- The moving part of a combined check and stop valve: carries a rubber seal on and off a seat. Datum: the seat's lip.
- Seat: lip 29.4 outside, bore 24; a 30 mm hexagon begins 1 mm below the lip.
- Seal: flat EPDM disc, 31 across, 3 thick, with an 8 mm hole. Squeeze limited to 0.5.
- Stem above: tip 11.7 across, 16 above the lip when open; screwed down by 8.5 to shut. The holder must lift 8 and be guided by this tip.
- Spring: 26 outside, 22.6 inside, seated 7 above the lip; it must hold the holder during assembly.
- Room: a 37 mm strainer round it; a fixed cap 33.5 above the lip.
- 8.6 bar from below when shut, drinking water, 82 °C.
- 3,000 a year.

A bare rubber disc under a screwed stem would be crushed or cut, so the holder is a cup, turned from phosphor bronze bar. Its rim reaches 0.5 past the free seal. At 0.5 mm of squeeze the rim lands on the seat's hexagon, and metal takes the rest of the force.

The seal buttons over an 8 mm peg with a 10.5 mm barb, so it needs no screw or glue. The cup is 34 outside, which clears the strainer and covers enough of the hexagon to land on.

A 12 mm blind bore slides on the stem's tip. Its floor is 5 above the seal's back, which gives the 8 mm lift and brings stem and holder together at full squeeze. The bore's wall rises to 21.5, so 6.5 mm of guide remains between the chamfers with the check closed, and 1 mm is left to the cap at full lift.

The spring seats on the disc, and a 23 mm band grips its end coil.

The part in OpenSCAD (millimetres):

```openscad
// Seal holder. z = 0 is the seal's back, 3 above the seat's lip when the seal just touches it.

$fn = 96;
eps = 0.01;

EDGE = 0.4;  // broken edge
LEAD = 1;    // chamfer at the bore's mouth
STEM_BORE = 12;
SEAT_HEX = 13;
SEAT_H = 14;
SEAL_D = 31;
SEAL_T = 3;
SQUEEZE = 0.5;
PEG_D = 8;
BARB_D = 10.5;
HOLDER_D = 34;
HOLDER_DISC = 4;
HOLDER_H = 21.5;
HOLDER_FLOOR = 5;
CUP = SEAL_T - SQUEEZE + SEAT_H - SEAT_HEX;  // the holder's rim keeps the seal from spreading, and lands on the seat's hexagon at full squeeze
GRIP_D = 23;
GRIP = 2;

// The solid between a profile of [diameter, z] points and the z axis.
module revolved(profile) {
    points = concat([[0, profile[0][1]]], profile, [[0, profile[len(profile) - 1][1]]]);
    rotate_extrude()
        polygon([for (p = points) [p[0] / 2, p[1]]]);
}

HOLDER_OUT = [
    [17, HOLDER_H],
    [18, HOLDER_H - 0.5],
    [18, HOLDER_DISC + 3 * GRIP],
    [GRIP_D, HOLDER_DISC + GRIP],
    [GRIP_D, HOLDER_DISC],
    [HOLDER_D - 2 * EDGE, HOLDER_DISC],
    [HOLDER_D, HOLDER_DISC - EDGE],
    [HOLDER_D, -CUP]
];
HOLDER_CUP = [
    [SEAL_D, -CUP],
    [SEAL_D, 0],
    [PEG_D, 0],
    [PEG_D, -SEAL_T],
    [BARB_D, -SEAL_T],
    [BARB_D, -CUP],
    [PEG_D - 1, -2 * SEAL_T]
];

module holder() {
    difference() {
        revolved(concat(HOLDER_OUT, HOLDER_CUP));
        // stem bore with its chamfered mouth
        revolved([
            [STEM_BORE + 2 * (LEAD + eps), HOLDER_H + eps],
            [STEM_BORE, HOLDER_H - LEAD],
            [STEM_BORE, HOLDER_FLOOR]
        ]);
    }
}

holder();
```
